- Bottom of a 190 mm square box that carries a turning display hand. Datum: centre of the floor, x right, y to the rear.
- Walls are 3 mm thick. The side and rear walls have notches 38.3 mm wide and 3 mm high, centred 47.5 mm either side of the middle. The front wall has a plain lower edge, its inner face at y = -92. All are glued.
- M3 threaded spacers stand on top. Circuit board: x = -87 and -41, y = 63 and -59. Turntable: (25.1, ±29.9) and (-27.6, ±27.6).
- A cable tie's M3 eye sits at (-17, 16.6).
- Four rubber feet, 12 mm across and only 1 mm high, go underneath at (±81, ±81).
- Load: about 8 N, mostly through the turntable's spacers. Dry indoor use.
- Three a year.

Everything here is flat but for the countersinks, and the notches fix the thickness at 3 mm, so I laser cut the floor from MDF board, then sink the holes with a 90 degree countersink bit in a drill. No special tool is needed for three a year.

The plate is 184 mm square between the walls. Tabs 38 mm wide reach out to 95 mm at the sides and rear, which leaves 0.3 mm of play in each notch. The front edge has no tabs, because that wall has no notches.

The feet lift the floor by only 1 mm, so no screw head may stand proud below. All nine holes are 3.4 mm, countersunk from underneath to 6.7 mm. The cone is 1.65 mm deep and leaves 1.35 mm of straight hole. The two outer board screws lie beside side tabs, so the board reaches 8 mm past their centres.

Strength is no concern: half the load, 4 N, over the 55 mm from spacers to feet gives 220 N mm, under 1 MPa in a section 184 x 3 mm.

CAD program (build123d, mm):

```python
"""Floor."""

from build123d import *

CLEAR_3 = 3.4
SINK_3 = 6.7  # ISO 10642 M3 head
BOARD_T = 3  # MDF
BOX_W = 190
PAD_T = 1
FLOOR_TOP = PAD_T + BOARD_T
TAB_W = BOX_W / 10  # half the width of a floor tab
FLOOR_TABS_AT = (-2.5 * TAB_W, 2.5 * TAB_W)
BOX_IN = BOX_W - 2 * BOARD_T
PILLAR_R = 39
PILLAR_ANGLES = (50, 135, -135, -50)
PCB_AT = (-64, 2)
PCB_SIZE = (130, 54)
PCB_HOLE_INSET = 4
PCB_HOLES = [(i * (PCB_SIZE[0] / 2 - PCB_HOLE_INSET), j * (PCB_SIZE[1] / 2 - PCB_HOLE_INSET)) for i in (-1, 1) for j in (-1, 1)]
STANDOFFS_AT = [(PCB_AT[0] - y, PCB_AT[1] + x) for x, y in PCB_HOLES]
TIE_T = 1.2
TIE_HEAD = (6.4, 6.2, 4.6)
TIE_EYE_L = 7
FLOOR_TIE_D = 10
TIE_AT = Vector(-17, 0, FLOOR_TOP + (FLOOR_TIE_D + TIE_T + TIE_HEAD[0]) / 2)
TIE_SCREW_AT = (TIE_AT.X, TIE_AT.Y + FLOOR_TIE_D / 2 + TIE_HEAD[2] + TIE_EYE_L)


def turned(point, angle):
    return Vector(point).rotate(Axis.Z, angle)


def polar(radius, angle):
    return turned((radius, 0), angle)


PILLARS = [polar(PILLAR_R, angle) for angle in PILLAR_ANGLES]
FLOOR_SCREWS = [Vector(at) for at in (*STANDOFFS_AT, *PILLARS, TIE_SCREW_AT)]

with BuildPart() as floor:
    with BuildSketch():
        Rectangle(BOX_IN, BOX_IN)
        for at in FLOOR_TABS_AT:
            with Locations((0, at)):
                Rectangle(BOX_W, 2 * TAB_W)
            with Locations((at, BOX_W / 4)):
                Rectangle(2 * TAB_W, BOX_W / 2)
    extrude(amount=BOARD_T)
    with Locations(*[Location(at, (180, 0, 0)) for at in FLOOR_SCREWS]):
        CounterSinkHole(CLEAR_3 / 2, SINK_3 / 2, counter_sink_angle=90)

result = floor.part
```
